- Covers the wires and terminals of a small motor under a toy aircraft's propeller. Datum: the propeller's axis at the ground; x points outward.
- Motor: 15.5 mm across, axis at x = -19, rear face up at z = 61. Two live tabs stand 3 mm above that face. The motor must not creep upward.
- Wires rise from an opening at x = -34 to -28.4, z = 49, in an arm 8 mm wide at z = 34, with flanks that lean in by 0.75°.
- Two bosses on the arm, at x = -42 and -37, end at z = 54.8 and take 1.7 x 6 tapping screws from above.
- The blades sweep overhead, as low as z = 69.3.
- In hover the motor gives off about 3.6 W.
- 120,000 a year are needed.

Heat and the blades overhead shape this piece. It is injection moulded in PA6, which bears a hot motor, with walls of 1.2 mm.

A round cap, 16 mm across, stands with its rim on the motor's rear face, so it also keeps the motor down. Its top is at z = 66.5, which leaves 2.8 mm under the lowest blade and, inside, 1.3 mm above the tabs. A vent of 6 x 3 mm in each side lets air reach the brushes.

From the cap a hollow ridge runs inward over the wires' opening. Its skirt reaches down both flanks of the arm with about 0.1 mm of play a side, and leans as they do, so it drops on from above and can't turn.

The screws sit in a well, on a floor that rests on the two bosses. Apart from the vents everything is open upward or downward, and the vents open at the rim, so the tool needs no slide.

CAD program (build123d, mm):

```python
"""Pod cover."""

import functools
import math
from build123d import *

ROD_Z = 45
DRAFT = 1  # injection mouldings
FINE_DRAFT = 0.75  # the ridge and its skirt, which lean as the arm's flanks do
DOWN = (Align.CENTER, Align.CENTER, Align.MAX)
MODULE = 0.5
PINION_TEETH = 11
WHEEL_TEETH = 65
MOTOR_X = -MODULE * (PINION_TEETH + WHEEL_TEETH) / 2  # the motor drives the propeller through a pinion and a wheel, whose teeth set the distance between the axes
MOTOR_L = 27
SOCKET_TOP = ROD_Z + 4
ROOT_ROUND = 0.4
GUARD_TOP = 34
COVER_SCREWS_X = (-42, -37)
SMALL_CLEAR = 1.9
COVER_WALL, COVER_W, COVER_X, COVER_END, COVER_BOTTOM, COVER_BEVEL = 1.2, 10.6, -46, -28.4, 35, 3
COVER_LOW, COVER_RIDGE, COVER_SEAT, WELL_END = 58, (-27, 66), 56, -35
CAP_D, CAP_TOP, CAP_ROUND = 16, 66.5, 1
CAP_BOTTOM = GUARD_TOP + MOTOR_L  # the cap's rim lies on the motor's rear face
VENT_W, VENT_H = 6, 3  # a notch in each side of the cap cools the brushes


def slope(angle):
    return math.tan(math.radians(angle))


def drafted(sketch, z0, z1, angle, neutral=None):
    """A prism of a flat sketch from z0 to z1. It has the sketch's size at z0 (or at neutral), and narrows toward z1."""
    with BuildPart() as prism:
        extrude(Pos(0, 0, z0) * sketch, z1 - z0, dir=(0, 0, 1))
        sides = [f for f in prism.faces() if abs(f.normal_at().Z) < 0.5]
        draft(sides, Plane((0, 0, z0 if neutral is None else neutral), z_dir=(0, 0, z1 - z0)), angle)
    return prism.part


def side_prism(points, width):
    """An outline seen from the side (x, z), drawn out along y to both sides."""
    with BuildPart() as prism:
        with BuildSketch(Plane.XZ):
            Polygon(*points, align=None)
        extrude(amount=width / 2, both=True)
    return prism.part


def tapered(points, width, z, angle):
    """A side outline whose two cheeks are width apart at the height z, and lean together above it."""
    with BuildPart() as block:
        add(side_prism(points, width))
        draft(block.faces().filter_by(Axis.Y), Plane.XY.offset(z), angle)
    return block.part


def turned(points):
    """A half section (r, z) revolved about z."""
    with BuildPart() as ring:
        with BuildSketch(Plane.XZ):
            Polygon(*points, align=None)
        revolve(axis=Axis.Z)
    return ring.part


def boss(x, y, d, z0, z1, angle=DRAFT):
    """A round boss or pin, d across at z0, that narrows toward z1."""
    r0, r1 = d / 2, d / 2 - abs(z1 - z0) * slope(angle)
    return Pos(x, y) * turned([(0, z0), (r0, z0), (r1, z1), (0, z1)])


def cover_room():
    """The room inside the cover, for the arm, the motor's wires and its terminals."""
    ridge_x, ridge_z = COVER_RIDGE
    roof = lambda x: COVER_LOW + (ridge_z - COVER_LOW) * (x - COVER_X) / (ridge_x - COVER_X) - COVER_WALL
    floor, step, inner_x = COVER_SEAT - COVER_WALL, WELL_END + COVER_WALL, COVER_X + COVER_WALL + 0.2
    with BuildPart() as room:
        add(tapered([(COVER_X - 1, COVER_BOTTOM - 1), (MOTOR_X, COVER_BOTTOM - 1), (MOTOR_X, roof(ridge_x)), (ridge_x, roof(ridge_x)), (step + 0.2, roof(step)), (step, floor),
                     (inner_x + 0.1, floor), (inner_x, SOCKET_TOP + 0.1), (COVER_X - 1, SOCKET_TOP + 0.1)], COVER_W - 2 * COVER_WALL, COVER_BOTTOM, FINE_DRAFT))
        add(boss(MOTOR_X, 0, CAP_D - 2 * COVER_WALL, CAP_BOTTOM, CAP_TOP - COVER_WALL))
        fillet(room.faces().sort_by(Axis.Z)[-1].edges(), ROOT_ROUND / 2)
    return room.part


def cap_vents():
    half = VENT_W / 2
    with BuildPart() as vents:
        add(side_prism([(MOTOR_X + x, CAP_BOTTOM + z) for x, z in ((-half, 0), (half, 0), (half - 0.5, VENT_H), (0.5 - half, VENT_H))], 2 * CAP_D))
        add(boss(MOTOR_X, 0, CAP_D, CAP_BOTTOM, CAP_TOP), mode=Mode.INTERSECT)
    return vents.part


COVER_RIM = ((COVER_X, COVER_BOTTOM + COVER_BEVEL), (COVER_X + COVER_BEVEL, COVER_BOTTOM), (COVER_END, COVER_BOTTOM), (COVER_END + 0.3, CAP_BOTTOM), (MOTOR_X, CAP_BOTTOM))


@functools.cache
def make_pod_cover():
    with BuildPart() as cover:
        add(boss(MOTOR_X, 0, CAP_D, CAP_BOTTOM, CAP_TOP))
        fillet(cover.faces().sort_by(Axis.Z)[-1].edges(), CAP_ROUND)
        add(tapered([*COVER_RIM, (MOTOR_X, COVER_RIDGE[1]), COVER_RIDGE, (COVER_X + 0.3, COVER_LOW)], COVER_W, COVER_BOTTOM, FINE_DRAFT))
        add(cover_room(), mode=Mode.SUBTRACT)
        add(cap_vents(), mode=Mode.SUBTRACT)
        well_x = COVER_X + COVER_WALL + 0.3
        with BuildSketch(mode=Mode.PRIVATE) as well, Locations(((well_x + WELL_END) / 2, 0)):
            RectangleRounded(WELL_END - well_x, COVER_W - 2.6 * COVER_WALL, 1)
        add(drafted(well.sketch, COVER_SEAT, CAP_TOP, -DRAFT), mode=Mode.SUBTRACT)
        with Locations(*[(x, 0, COVER_SEAT) for x in COVER_SCREWS_X]):
            Cylinder(SMALL_CLEAR / 2, COVER_WALL, align=DOWN, mode=Mode.SUBTRACT)
    return cover.part


result = make_pod_cover()
```
